This piece closes the output end of a stepper motor, holds its front bearing and bolts it to a machine. Heights are from the stator's face, outward.

- Mounting face at 10.5 mm: 57 mm square; pilot 38.1 mm (up to 0.05 under) by 1.6 mm; four 5 mm holes on a 47.14 mm square, with 7 mm screw heads behind
- Centres in the stator's 35.2 mm bore; the rotor starts 2.5 mm inside it
- Bearing 22 × 7 mm from 1.5 to 8.5 mm, free to slide; beyond it a 22 mm spring washer, 1.2 mm high, and up to 0.6 mm of shims, normally 0.3
- Coil ends and insulation: a ring from 39 to 52.4 mm across, 5.6 mm high
- Four M3 × 50 pan-head screws (head 5.6 × 2.4 mm) at (25, 15.8) and every 90°, into threads 34 to 45 mm below the stator's face; heads below the mounting face
- 8 mm shaft passes through
- 118 N across the bearing, 1.3 N m
- 30,000 a year

At 30,000 a year a shape with this many pockets is die-cast in A380, then turned where it fits. The bearing pocket is 22.01 mm and the spigot 35.18 mm, so the bearing slides and the cap has only 0.01 mm of play a side in the stator.

The bearing's boss stands inside the ring of coils, which lie in a 6 mm deep room round it. That saves length, but would leave a ring 7 mm thick. Six cored kidney pockets thin it to walls of about 1.9 mm at the mouth, with solid ribs between them, so it cools more evenly.

The pocket's floor lies at 10 mm, behind bearing, washer and a 0.3 mm shim, which leaves 2.1 mm of metal under the pilot's face. The screw heads sit in notches 3 mm deep, 0.6 mm below the mounting face. Behind the flange the corners are cut back to leave 5 mm ears, on which the mounting screws' heads bear. Outer walls have 1° of draft, the coil room 2° and the small pockets 4°.

CAD program (build123d, mm):

```python
"""Front end cap. Die-cast flange. The face on the stack is z = 0."""

import math
from build123d import *

FRAME = 57
RELIEF_AT, RELIEF_R, EDGE_R = 19, 4.5, 1.5
FRONT_L = 10.5
DRAFT = 1
CORE_DRAFT = 2
POCKET_DRAFT = 4
LEAD_IN, FLOOR_R = 0.3, 0.5
EAR_T, EAR_R, EAR_BLEND = 5, 3, 0.8
MOUNT_PITCH, MOUNT_D = 47.14, 5  # NEMA 23 hole pattern
PILOT_D, PILOT_H = 38.08, 1.6  # NEMA 23 pilot, 38.1 to 0.05 under
SHAFT_HOLE_D = 9
SCREW_OUT, SCREW_SIDE = 25, 15.8
M3_CLEAR = 3.4
TIE_NOTCH_W, TIE_NOTCH_DEPTH = 7.5, 3
ROOM_D = 53.4
FRONT_ROOM = 6
BOSS_D, SPIGOT_D, SPIGOT_H = 36, 35.18, 1
KIDNEY_R, KIDNEY_W, KIDNEY_ARC, KIDNEY_DEPTH, KIDNEYS = 14.3, 2.8, 26, 6, 6
POCKET_D = 22.01  # H7
WAVE_H = 1.2
SHIM_T = 0.3
BEARING_END = 8.5  # beyond each face of the stack
FRONT_POCKET = BEARING_END + WAVE_H + SHIM_T
ON_FLOOR = (Align.CENTER, Align.CENTER, Align.MIN)
HANGING = (Align.CENTER, Align.CENTER, Align.MAX)


def lean(height, degrees=DRAFT):
    return height * math.tan(math.radians(degrees))


def turned(point, degrees):
    c, s = math.cos(math.radians(degrees)), math.sin(math.radians(degrees))
    return (point[0] * c - point[1] * s, point[0] * s + point[1] * c)


def drafted(sketch, start, end, degrees=DRAFT):
    """The sketch extruded from one height to another, narrowing by the draft."""
    with BuildPart() as body:
        for face in sketch.faces():
            with BuildPart():
                prism = extrude(Pos(0, 0, start) * face, end - start, dir=(0, 0, 1))
                draft(prism.faces().filter_by(Plane.XY, reverse=True), Plane.XY.offset(start), math.copysign(degrees, end - start))
    return body.part


def floor_rounded(pocket, end):
    """The pocket's body with a fillet round its floor, which is its lowest (0) or highest (-1) face."""
    with BuildPart() as body:
        add(pocket)
        fillet(body.edges().group_by(Axis.Z)[end], FLOOR_R)
    return body.part


def frame_corners(inset=0.0):
    """Corners (x, y, radius) of the square frame with its four reliefs."""
    out, wall = FRAME / 2 - inset, RELIEF_AT - inset
    edge = EDGE_R - inset if inset < 1 else 1
    corner = [((out, wall), edge), ((wall, wall), RELIEF_R + inset), ((wall, out), edge)]
    return [(*turned(at, 90 * k), radius) for k in range(4) for at, radius in corner]


def frame_outline(inset=0.0):
    corners = frame_corners(inset)
    with BuildSketch() as outline:
        Polygon(*[c[:2] for c in corners], align=None)
        for x, y, radius in corners:
            fillet(outline.vertices().sort_by_distance((x, y, 0))[0], radius)
    return outline.sketch


def flange_outline(inset=0.0):
    with BuildSketch() as outline:
        RectangleRounded(FRAME - 2 * inset, FRAME - 2 * inset, EAR_R - inset)
    return outline.sketch


def tie_notches():
    """The tie screws' heads lie in these, below the mounting face."""
    with BuildSketch() as pattern:
        with PolarLocations(0, 4), Locations((SCREW_OUT + TIE_NOTCH_W / 2, SCREW_SIDE)):
            SlotCenterToCenter(TIE_NOTCH_W, TIE_NOTCH_W)
    return pattern.sketch


def room_section(depth):
    """The ring in an end cap that takes the coil ends; the stack's face is at 0."""
    inner, outer, narrows = BOSS_D / 2, ROOM_D / 2, lean(depth, CORE_DRAFT)
    with BuildSketch(Plane.XZ) as section:
        Polygon((inner, 0), (outer, 0), (outer - narrows, depth), (inner + narrows, depth), align=None)
        fillet(section.vertices().group_by(Axis.Y)[-1], FLOOR_R)
    return section.sketch


def pocket_section(depth):
    r = POCKET_D / 2
    with BuildSketch(Plane.XZ) as section:
        Polygon((0, -SPIGOT_H), (r + LEAD_IN, -SPIGOT_H), (r, LEAD_IN - SPIGOT_H), (r, depth), (0, depth), align=None)
    return section.sketch


def kidneys():
    """Cored pockets that keep the wall of a bearing boss even."""
    with BuildSketch() as pattern:
        with BuildLine(mode=Mode.PRIVATE):
            arc = CenterArc((0, 0), KIDNEY_R, -KIDNEY_ARC / 2, KIDNEY_ARC)
        with PolarLocations(0, KIDNEYS, 180 / KIDNEYS):
            SlotArc(arc, KIDNEY_W)
    return pattern.sketch


LEFT_HOLES = [turned((SCREW_OUT, SCREW_SIDE), 90 * k) for k in range(4)]
MOUNT_HOLES = [turned((MOUNT_PITCH / 2, MOUNT_PITCH / 2), 90 * k) for k in range(4)]


def blended_reliefs():
    """The frame's shape behind the flange, flaring into an oversize plate from which the ears are cut."""
    with BuildPart() as body:
        add(drafted(frame_outline(), FRONT_L, 0))
        with Locations((0, 0, FRONT_L)):
            Box(2 * FRAME, 2 * FRAME, EAR_T, align=HANGING)
        fillet(body.faces().filter_by(Plane.XY).sort_by(Axis.Z)[1].inner_wires()[0].edges(), EAR_BLEND)
    return body.part


with BuildPart() as cap:
    add(drafted(flange_outline(), FRONT_L, 0))
    add(blended_reliefs(), mode=Mode.INTERSECT)
    with Locations((0, 0, FRONT_L)):
        Cylinder(PILOT_D / 2, PILOT_H, align=ON_FLOOR)
    Cylinder(SPIGOT_D / 2, SPIGOT_H, align=HANGING)
    levels = cap.edges().group_by(Axis.Z)
    chamfer(levels[0] + levels[-1], LEAD_IN)
    revolve(room_section(FRONT_ROOM), Axis.Z, mode=Mode.SUBTRACT)
    revolve(pocket_section(FRONT_POCKET), Axis.Z, mode=Mode.SUBTRACT)
    add(drafted(kidneys(), -SPIGOT_H, KIDNEY_DEPTH, POCKET_DRAFT), mode=Mode.SUBTRACT)
    add(floor_rounded(drafted(tie_notches(), FRONT_L, FRONT_L - TIE_NOTCH_DEPTH, POCKET_DRAFT), 0), mode=Mode.SUBTRACT)
    with Locations(*LEFT_HOLES):
        Hole(M3_CLEAR / 2)
    with Locations(*MOUNT_HOLES):
        Hole(MOUNT_D / 2)
    Hole(SHAFT_HOLE_D / 2)

result = cap.part
```
